Datum: motor axis at the deck's face; x to the tail, y outboard, z up. This is at the rear right; the same duct, turned half round, also goes at the front left, with x to the nose and the small camera beside its post.
- Guards a 76.2 mm propeller, blades at z = 19, and guides its air downward.
- M2 screws come up 3 mm through the deck at (25.9, 35.0) and (-43.5, 0).
- A 5 mm post stands at (-1.3, -50.1). A rubber sleeve round it, 8.5 mm outside, presses down with about 50 N at z = 10.4.
- A small camera's side lies at y = -54.3 beside the post; don't touch it.
- Three 1.5 mm motor leads lie on the deck, from the axis toward (-47.6, -64.3).
- Room ends at x = -47.6 (next duct) and, above z = 28, at y = -46.3 (body).
- A 20 N knock on front or outer lip mustn't reach the blades.
- 0 to 35 °C; 600 a year.

A 78.6 mm throat at blade height leaves 1.2 mm at the tips. Below, the bore opens to 82 mm. Above, it flares to a 91.3 mm lip, 45.7 mm from the axis and just inside the body's limit.

At 600 a year a mould is hard to pay for, so the duct is printed in PLA, chosen for stiffness. It stands on its exit: the flare leans 31° from upright and needs no support. The 1.3 mm wall is three beads.

Each screw gets a heat-set insert, 3 mm long, in a 6.8 mm lug that stays round on the bore's side too, for 1.9 mm of plastic all round. A boss, drilled to 5.1 mm, slides over the post and takes the sleeve's push. Its inboard side is cut flat by 0.4 mm to clear the camera. Slopes carry lugs and boss into the wall. A 6 × 2.4 mm notch passes the leads.

The model, in build123d:

```python
"""Duct A. Rear right and, turned half round, front left. The origin lies on the motor's axis."""

from math import atan2, cos, radians, sin, tan
from build123d import *

MOTOR_DIAGONAL = 160
ARM_ANGLE = 53.5  # from the long axis
MOTOR_R = MOTOR_DIAGONAL / 2
MOTOR_X = MOTOR_R * cos(radians(ARM_ANGLE))
MOTOR_Y = MOTOR_R * sin(radians(ARM_ANGLE))
POST_PITCH_X, POST_PITCH_Y = 92.5, 28.5
POST_X, POST_Y = POST_PITCH_X / 2, POST_PITCH_Y / 2
M2_CLEAR = 2.2
LEAD_IN = 0.4  # of the boss's bore
LUG_REACH = 43.5  # from the motor's axis to the duct screws
DUCT_H, DUCT_WALL = 31, 1.3
THROAT_D, THROAT_Z = 78.6, 19  # 1.2 mm round a 76.2 mm propeller
EXIT_D = 82
FLARE_R, FLARE_ANGLE = 12, 31
LIP_LAND = 0.6  # the lip ends in an upright edge, three layers high
BEAD_D, BEAD_H = 86.5, 1.6
LUG_D, LUG_H = 6.8, 3.6
GUSSET_H = 7  # a slope from the top of each lug and boss that runs out in the wall
NOTCH_W, NOTCH_H, NOTCH_R = 6, 2.4, 1  # for the three 1.5 mm motor leads
INSERT_D, INSERT_L, INSERT_LEAD_IN = 3, 3, 0.3  # M2 heat-set insert
BOSS_D, BOSS_H = 8.5, 10.4  # the boss round the post, held down by the rubber sleeve above it
BOSS_BORE = 5.1  # drilled, 0.1 over the post
BOSS_FLAT = 0.4  # off the boss's inboard side, to clear the 20 mm pilot's camera


def polar(radius, angle):
    return radius * cos(radians(angle)), radius * sin(radians(angle))


BOSS_X, BOSS_Y = POST_X - MOTOR_X, POST_Y - MOTOR_Y  # the post, from the rear right motor


def duct_flank(out, height):
    """One face of the duct's wall in radius and height, out from the bore: exit cone, throat, flare."""
    cone = atan2((EXIT_D - THROAT_D) / 2, THROAT_Z)
    flare = radians(FLARE_ANGLE)
    centre = Vector(THROAT_D / 2 + FLARE_R, THROAT_Z)
    low, throat, high = (centre + Vector(-cos(a), sin(a)) * (FLARE_R - out) for a in (-cone, 0, flare))
    foot, lip = Vector(low.X + low.Y * tan(cone), 0), Vector(high.X + (height - high.Y) * tan(flare), height)
    Line(foot, low)
    ThreePointArc(low, throat, high)
    Line(high, lip)
    return foot, lip


post = Vector(BOSS_X, BOSS_Y)
lugs = [Vector(*polar(LUG_REACH, angle)) for angle in (ARM_ANGLE, 180)]
with BuildPart() as duct:
    # Bead round the exit, lugs for the two screws, boss for the post
    Cylinder(BEAD_D / 2, BEAD_H, align=(Align.CENTER, Align.CENTER, Align.MIN))
    for place, width, height in (*((lug, LUG_D, LUG_H) for lug in lugs), (post, BOSS_D, BOSS_H)):
        with BuildSketch():
            SlotCenterPoint(place / 2, place, width)
        extrude(amount=height)
        with BuildSketch(Plane((0, 0, height), x_dir=place, z_dir=place.cross(Axis.Z.direction))):
            Polygon((THROAT_D / 2, 0), (LUG_REACH, 0), (THROAT_D / 2, GUSSET_H), align=None)
        extrude(amount=width / 2, both=True)
    # Barrel, then the air passage through it all
    for out, height, mode in ((DUCT_WALL, DUCT_H - LIP_LAND, Mode.ADD), (0, DUCT_H, Mode.SUBTRACT)):
        with BuildSketch(Plane.XZ):
            with BuildLine():
                foot, lip = duct_flank(out, height)
                Polyline(lip, (lip.X, height + LIP_LAND), (0, height + LIP_LAND), (0, 0), foot)
            make_face()
        revolve(axis=Axis.Z, mode=mode)
    # The lugs keep their full wall round the inserts, on the bore's side too
    with Locations(*lugs):
        Cylinder(LUG_D / 2, LUG_H, align=(Align.CENTER, Align.CENTER, Align.MIN))
    with Locations(*(Plane(lug, z_dir=(0, 0, -1)) for lug in lugs)):
        CounterSinkHole(INSERT_D / 2, INSERT_D / 2 + INSERT_LEAD_IN, INSERT_L, 90)
        Hole(M2_CLEAR / 2, LUG_H + GUSSET_H)
    with Locations(Location(Plane(post, z_dir=(0, 0, -1)))):
        CounterSinkHole(BOSS_BORE / 2, BOSS_BORE / 2 + LEAD_IN, BOSS_H, 90)
    # Room for the pilot's camera beside the boss
    with BuildSketch():
        with Locations((BOSS_X, BOSS_Y - BOSS_D / 2 + BOSS_FLAT)):
            Rectangle(BOSS_D, BOSS_D, align=(Align.CENTER, Align.MAX))
    extrude(amount=BOSS_H, mode=Mode.SUBTRACT)
    # Way for the motor's leads
    with BuildSketch(Plane.YZ.rotated((0, 0, ARM_ANGLE))):
        RectangleRounded(NOTCH_W, 2 * NOTCH_H, NOTCH_R)
    extrude(amount=-BEAD_D, mode=Mode.SUBTRACT)

result = duct.part
```
